- Closes the front of a robot's torso over wiring and a power board. A person stands just in front and may lean on it.
- Datum: middle of the shoulder axis; x sideways, y back, z up, mm.
- Side plates: inner faces at x ±66, 6 thick. Their front edges run through (y, z) −63, −60; −26, −135; −26, −280; −48, −360; −48, −398; −43, −415, with rounded corners.
- Each plate has three Ø3.4 holes for fixing, at (y, z) −39, −96; −20, −205; −36, −340.
- Shoulder block above: front at y −58, lower edge at z −72, x ±30. A Ø92 hub about the x axis runs on from it to ears at x ±56. The gaps beside the block are to be closed too.
- Lower end of the torso: z −415.
- Must come off from the front for service.
- Dry rooms; 10 a year.

Ten covers a year do not justify a mould, and the shape has several bends plus fixing points on its edges. I sinter it in PA12.

The skin is 3 mm thick and follows the side plates' front edges, 1 mm proud of them down to z −398, so small errors do not leave a sharp metal edge in front. It is 131.4 mm wide between plates 132 mm apart, which leaves 0.3 mm a side. The screw bosses end at x ±65.7 too, level with the skin's edges. Sintering holds about ±0.3%, or 0.4 mm on this width, so the widest cover still has 0.2 mm to spare in all. With bosses out to x ±65.9, only 0.1 mm a side, it would be 0.2 mm too wide and jam between the plates.

The screws come in from the sides, so the front stays smooth where a person leans. Each enters a boss 9.5 mm in diameter and 12 mm long with a 2.3 mm pilot, in which a 2.9 mm screw cuts its own thread. With the six screws out, the cover lifts forward.

Two tongues, 25 mm wide, run up to z −20 and close the gaps between shoulder block and ears. Their upper halves lean back and end 1.6 mm in front of the Ø92 hub. A low raised bar crosses the front near the bottom.

The part in CadQuery (millimetres):

```python
"""Chest cover."""

import math
import cadquery as cq

SIDE_X = (66, 72)
EAR_X = 56
CHEST_LINE = [(-58, -72), (-27, -135), (-27, -280), (-49, -360), (-49, -398), (-43, -415)]
CHEST_SCREWS = [(-39, -96), (-20, -205), (-36, -340)]


def band(line, width, radius, start, end):
    """A strip of even width to the left of a polyline in (y, z), its bends rounded, from start to end in x."""
    points = [cq.Vector(*p) for p in line]
    normals = [cq.Vector(a.y - b.y, b.x - a.x).normalized() for a, b in zip(points, points[1:])]
    far = [
        p + (n + m) * (width / (1 + n.dot(m)))
        for p, n, m in zip(points, normals[:1] + normals, normals + normals[-1:])
    ]
    strip = (
        cq.Workplane("YZ", origin=(start, 0, 0))
        .polyline([(p.x, p.y) for p in points + far[::-1]])
        .close()
        .extrude(end - start)
    )
    middle = (start + end) / 2
    for p, q, n, m in zip(points[1:-1], far[1:-1], normals, normals[1:]):
        far_radius = radius - math.copysign(width, n.cross(m).z)
        for corner, r in ((p, radius), (q, far_radius)):
            edge = cq.selectors.NearestToPointSelector((middle, corner.x, corner.y))
            strip = strip.edges(edge).fillet(r)
    return strip


inner = SIDE_X[0] - 0.3  # level with the skin's edges

cover = band([(-57.3, -73.5), *CHEST_LINE[1:]], 3, 14, -inner, inner)

ear = band([(-45.5, -20), (-55, -46), (-57.2, -74.5)], 3, 20, 30.5, EAR_X - 0.5)
cover = cover.union(ear).union(ear.mirror("YZ"))

bar = (
    cq.Workplane("XZ", origin=(0, -48, -384))
    .slot2D(90, 10)
    .extrude(2.5)
    .faces("<Y")
    .edges()
    .chamfer(1.4)
)
cover = cover.union(bar)

bosses = (
    cq.Workplane("YZ", origin=(inner - 12, 0, 0))
    .pushPoints(CHEST_SCREWS)
    .circle(9.5 / 2)
    .extrude(12)
)
pilots = (
    cq.Workplane("YZ", origin=(inner - 10, 0, 0))
    .pushPoints(CHEST_SCREWS)
    .circle(2.3 / 2)
    .extrude(10)
)
cover = cover.union(bosses).union(bosses.mirror("YZ"))
cover = cover.cut(pilots).cut(pilots.mirror("YZ"))

result = cover
```
